- Closes the electronics box in an exoskeleton's backpack. It keeps the battery in place and fingers off the boards.
- Datum: the middle of the box's four screw bosses, on their top face. The bosses are 8 mm across, with pilot holes for 2.9 mm screws, at ±88 mm in height and ±89 mm across.
- The battery weighs 1.45 kg. Its top lies 3 mm under the datum face, centred 36 mm above the middle. A foam pad, 56 × 110 mm and 4 mm thick, will be stuck to the lid and press on it.
- Two circuit boards lie side by side about 50 mm below the middle. They need air.
- The box's base begins 102 mm below the middle and stands higher than the lid.
- The pack's cloth leaves at least 11 mm above the lid. Indoor use, 25 V inside.
- 30 a year; a mould is out of the question.

Nothing here needs a third dimension, so the lid is a flat piece of 5 mm ABS sheet, cut on a router with all its openings in one go; a 3 mm cutter passes the slots and the screw holes. That needs no tooling. A laser would melt the edges, and ABS gives off hydrogen cyanide when it burns.

It measures 201 × 188 mm. The lower edge stops 1 mm short of the base, and the sides run 5 mm past the screw centres, which covers the bosses. The corners are rounded 5 mm. Four 3.4 mm holes pass the screws.

Over the boards are nine slots, 48 mm long and 4 mm wide, at 14 mm pitch. They let warm air out and are too narrow for a finger.

The area over the battery stays closed. The foam pad sticks there and fills the 3 mm gap, and the sheet is thick enough to keep the battery from rattling. When the pack lies on its back, the lid carries the battery's 14 N on its four corner screws: a 2 mm sheet would bow about 4 mm between the upper and lower ones and about 5 mm more across, 9 mm in all, while the pad is squeezed by 1 mm at most and so would press with less than 2 N. The 5 mm sheet bows a sixteenth as much, about 0.6 mm. That leaves the pad 0.4 mm of squeeze, at which a closed-cell foam still holds the 14 N, or 2.3 kPa; 4 mm would still bow 1.1 mm, more than the pad's squeeze. The screws are 2.9 × 13 mm and reach 8 mm into the 10 mm pilot holes.

CAD program (CadQuery, mm):

```python
"""Box lid. X runs up, Y across and Z outward from the battery; the brief's datum is at (150, 0, 107)."""

import cadquery as cq

CLEAR = {3: 3.4, 4: 4.5, 5: 5.5, 6: 6.6}
LID_T = 5  # under the battery's weight it bows less than the pad is squeezed
BASE_HIGH = 48
BOX_HIGH = 250
BOX_HALF = 88
BOX_TOP = 107
MAIN_BOARD_AT = (100, 42)
LID_SCREW_X = (62, 238)

BOX_LID_AT = [(x, s * (BOX_HALF + 1)) for x in LID_SCREW_X for s in (-1, 1)]

lid = (
    cq.Workplane("XY", origin=(0, 0, BOX_TOP))
    .moveTo((BASE_HIGH + 1 + BOX_HIGH) / 2, 0)
    .rect(BOX_HIGH - BASE_HIGH - 1, 2 * (BOX_HALF + 6))
    .extrude(LID_T)
    .edges("|Z")
    .fillet(5)
)
lid = (
    lid.cut(
        cq.Workplane("XY", origin=(0, 0, BOX_TOP))
        .pushPoints([(MAIN_BOARD_AT[0], 14 * k) for k in range(-4, 5)])
        .slot2D(44 + 4, 4)
        .extrude(LID_T)
    )
    .cut(
        cq.Workplane("XY", origin=(0, 0, BOX_TOP))
        .pushPoints(BOX_LID_AT)
        .circle(CLEAR[3] / 2)
        .extrude(LID_T)
    )
)

result = lid
```
